Technicians reach a kiosk's cable glands and freezer screws through an opening in its flat rear panel. This part closes that opening. Positions are from the opening's centre, seen from behind.

- Opening: 340 mm wide, 220 high, corner radius 10.
- Fixing: four 3.2 mm holes in the panel for ST4.2 tapping screws, at 179 mm to each side and 90 above and below. The screw heads are 8 mm across.
- Room: 200 mm to each side and 160 above and below.
- On one side, five vent slots run from the opening's edge to 240 mm from the centre, 10 to 74 above it. Keep most of their length open.
- No load beyond handling. Indoors, wiped with damp cloths, handled by its bare edges.
- 240 a year, at low cost.

A flat plate lapped over the outside is enough: it needs no joggle, and the screws pull it against the panel. I cut it by laser from 1.2 mm DC01 and paint it.

It measures 376 × 256 mm, which gives a lap of 18 all round. That puts the side screws in the middle of the lap, 9 mm from the opening and 9 from the plate's edge. The lap covers only the first 18 of each vent slot's 70 mm.

The four holes are 5 mm, which leaves 0.8 of play on a 4.2 screw for scatter between the two sheets. The 8 mm heads still cover them.

Corners have a 6 mm radius. The outer edges are broken by 0.2 mm on both faces, because hands hold the plate there. The screw holes stay square under their heads.

The part in build123d (millimetres):

```python
"""Rear hatch, drawn where it sits in the kiosk: the opening's centre is at x = 190, z = 510, and the panel's outside at y = 1400.
Seen from behind, x runs to the left and z up."""

from build123d import *

DEPTH = 1400
THIN = 1.21
EDGE_BREAK, COVERED_HOLE = 0.2, 8  # brushed off the cut edges of the panels that a hand meets; the largest hole that stays square
HATCH, HATCH_AT, HATCH_LAP = (340, 220), (190, 510), 18  # reaches the freezer's rear screws and glands
X = Vector(1, 0, 0)
Y = Vector(0, 1, 0)
CUT = Mode.SUBTRACT
ACROSS = Plane(origin=(0, 0, 0), x_dir=X, z_dir=-Y)  # x and z, seen from the front


def both(size, middle=0):
    return (middle - size / 2, middle + size / 2)


def corners(wide, high, x=0, y=0):
    return [(u, v) for u in both(wide, x) for v in both(high, y)]


def rounded(wide, high, radius=0, at=((0, 0),)):
    with BuildSketch() as sketch:
        with Locations(*at):
            RectangleRounded(wide, high, radius) if radius else Rectangle(wide, high)
    return sketch.sketch


def discs(d, at=((0, 0),)):
    with BuildSketch() as sketch:
        with Locations(*at):
            Circle(d / 2)
    return sketch.sketch


def prism(sketch, start, end, plane=Plane.XY, mode=Mode.ADD):
    extrude(plane.offset(start) * sketch, end - start, dir=plane.z_dir, mode=mode)


def along_y(sketch, start, end, mode=Mode.ADD):
    prism(sketch, -end, -start, ACROSS, mode)


def break_edges(sheet, t, size):
    """Chamfers the cut edges on both faces of a sheet. Small holes, which a screw's head covers, stay square; at size 0 every edge does."""
    normals = {}
    for face in sheet.faces():
        for edge in face.edges():
            normals.setdefault(edge, []).append(face.normal_at(edge @ 0.5))
    square = [edge for edge, ways in normals.items() if ways[0].dot(ways[-1]) < 0.5 and abs(edge.length - t) > 0.001]
    if size:
        chamfer([edge for edge in square if not edge.is_closed or round(2 * edge.radius, 1) > COVERED_HOLE], size)


HATCH_SCREWS = corners(HATCH[0] + HATCH_LAP, HATCH[1] - 40, *HATCH_AT)
edge = EDGE_BREAK

with BuildPart() as hatch:
    along_y(rounded(HATCH[0] + 2 * HATCH_LAP, HATCH[1] + 2 * HATCH_LAP, 6, [HATCH_AT]), DEPTH, DEPTH + THIN)
    along_y(discs(5, HATCH_SCREWS), DEPTH, DEPTH + THIN, CUT)
    break_edges(hatch, THIN, edge)

result = hatch.part
```
